The back plate of a radial fan wheel that stirs hot air and steam in an oven, at up to 250 °C and in both directions of rotation. It seats on a hub with a 32 mm spigot and a 48 mm shoulder, to which it is welded. It carries twelve radial blades, evenly spaced, 51 mm wide and 1.5 mm thick, centred on a radius of 142.5 mm; each has a 20 mm wide tab, 2 mm long, to locate it for welding. The innermost heater ring round the wheel leaves a free circle of 371 mm. The finished wheel must be balanced without adding weights that could fall into food. 800 are made a year.

The wheel is balanced after welding by taking metal away, so the plate needs a rim that can be ground. At 340 mm across it leaves 15.5 mm to the heater ring and 17 mm of plain metal outside the blade slots.

The plate is flat 304 stainless, 2 mm thick, so the blades' tabs end flush with its back, where they are welded. Laser cutting makes the bore, rim and slots in one setting, which keeps them true to each other. The bore is 32.2 mm for the hub's 32 mm spigot. Each of the twelve radial slots is 20.2 x 1.8 mm: close enough to set the blade, loose enough to drop it in. With no slant to the slots, the fan works alike both ways.

The part in CadQuery (millimetres):

```python
"""Fan disc."""

import cadquery as cq

SKIN = 1.5
FRAME_T = 2
FAN_D = 340
FAN_EYE = 230
BLADES = 12
BLADE_TAB = 20
HUB_D = 32

bore = HUB_D + 0.2

plate = (
    cq.Workplane("XY")
    .circle(FAN_D / 2)
    .circle(bore / 2)
    .extrude(FRAME_T)
    .faces(">Z")
    .workplane()
    .polarArray((FAN_D + FAN_EYE) / 4, 0, 360, BLADES)
    .rect(BLADE_TAB + 0.2, SKIN + 0.3)
    .cutThruAll()
)

result = plate
```
